Our bought folding bracket does not match the bench frame's slots. Design the adapter between them.

All heights are below the frame's top edge. Two horizontal rails, 45 mm high, present flush front faces, with slots for M8 nuts at 22.5 and 132.5 mm. Between the rails there is nothing to screw to. The bracket's back is a channel 33.6 mm wide. It has M8 weld nuts on its centreline at 42 and 138 mm, and they can only be reached from behind. Parts of the bracket up to 51 mm wide swing in front.

A table leaf passes level with the frame's top edge, so nothing may rise above that. Each bracket carries 450 N, acting 258 mm out from the frame. Eight brackets per bench make 6400 adapters a year.

The bracket's nuts miss the slots by 19.5 and 5.5 mm, so a flat plate carries two separate screw patterns. Two screws enter the bracket from behind. Four go from the front into the rails, 35 mm to each side, where their heads clear the swinging parts.

Both sets are countersunk: the rear heads would otherwise hold the plate off the rails, and the front ones stay out of the bracket's way. Ten millimetres of thickness takes the M8 heads with metal to spare.

The load's moment of about 116 N m pulls on the upper bracket screw with some 1.2 kN. Across the 70 mm between the rail screws that bends the plate with 21 N m, about 58 MPa beside the countersunk hole even if only a 40 mm high strip works.

The plate is 100 mm wide and 154 mm high, and its top edge stays 0.5 mm below the frame's. It is sawn from aluminium flat bar, drilled in a jig and anodised.

CAD program (build123d, mm):

```python
"""Backing plate."""

from dataclasses import dataclass
from build123d import *

PITCH = {2: 0.4, 3: 0.5, 4: 0.7, 5: 0.8, 6: 1, 8: 1.25, 10: 1.5, 12: 1.75}
CLEAR = {2: 2.4, 3: 3.4, 4: 4.5, 5: 5.5, 6: 6.6, 8: 9, 10: 11, 12: 13}
SUNK_HEAD = 2.24  # ISO 10642, in diameters
SUNK_BELOW = 0.15
GRID = 45
CASTOR_H = 105
FRAME_TOP = 800
BOTTOM_Z, SHELF_Z, APRON_Z, TOP_Z = LEVELS = (CASTOR_H + GRID / 2, 302.5, 667.5, FRAME_TOP - GRID / 2)
BACKING_W, BACKING_H, BACKING_T, BACKING_SCREW_Y = 100, 154, 10, 35
BACKING_Z = (TOP_Z + APRON_Z) / 2 - FRAME_TOP
CHANNEL_SCREW_Z = (-42, -138)
DOWN = (Align.CENTER, Align.CENTER, Align.MAX)


@dataclass
class Holes:
    """Like holes. Each place is a mouth, with its z out of the metal."""
    places: list
    d: float
    depth: float
    thread: float = 0  # tapped length
    pitch: float = 0  # if not coarse
    sink: float = 0  # diameter of the countersink
    counter: tuple = ()  # diameter and depth of the counterbore
    reamed: bool = False

    @property
    def drill(self):
        return round(self.d - (self.pitch or PITCH[self.d]) - 0.001, 1) if self.thread else self.d


def bore(*patterns):
    """Cuts the holes from the part that is being built."""
    above = 0.1
    for holes in patterns:
        with Locations(*[mouth * Pos(0, 0, above) for mouth in holes.places]):
            if holes.thread < holes.depth:
                Cylinder(holes.drill / 2, holes.depth + above, align=DOWN, mode=Mode.SUBTRACT)
            if holes.thread:
                Cylinder(holes.d / 2, holes.thread + above, align=DOWN, mode=Mode.SUBTRACT)
            if holes.sink:
                Cone(holes.d / 4, holes.sink / 2 + above, holes.sink / 2 + above - holes.d / 4, align=DOWN, mode=Mode.SUBTRACT)
            if holes.counter:
                Cylinder(holes.counter[0] / 2, holes.counter[1] + above, align=DOWN, mode=Mode.SUBTRACT)


def backing_holes():
    """The screws into the top and apron rails, and those from behind into the console."""
    rails = [Pos(BACKING_T, side * BACKING_SCREW_Y, z - FRAME_TOP) * Rot(0, 90, 0) for z in (TOP_Z, APRON_Z) for side in (-1, 1)]
    behind = [Pos(0, 0, z) * Rot(0, -90, 0) for z in CHANNEL_SCREW_Z]
    return [Holes(places, CLEAR[8], BACKING_T, sink=SUNK_HEAD * 8 + 2 * SUNK_BELOW) for places in (rails, behind)]


with BuildPart() as plate:
    with Locations((BACKING_T / 2, 0, BACKING_Z)):
        Box(BACKING_T, BACKING_W, BACKING_H)
    bore(*backing_holes())

result = plate.part
```
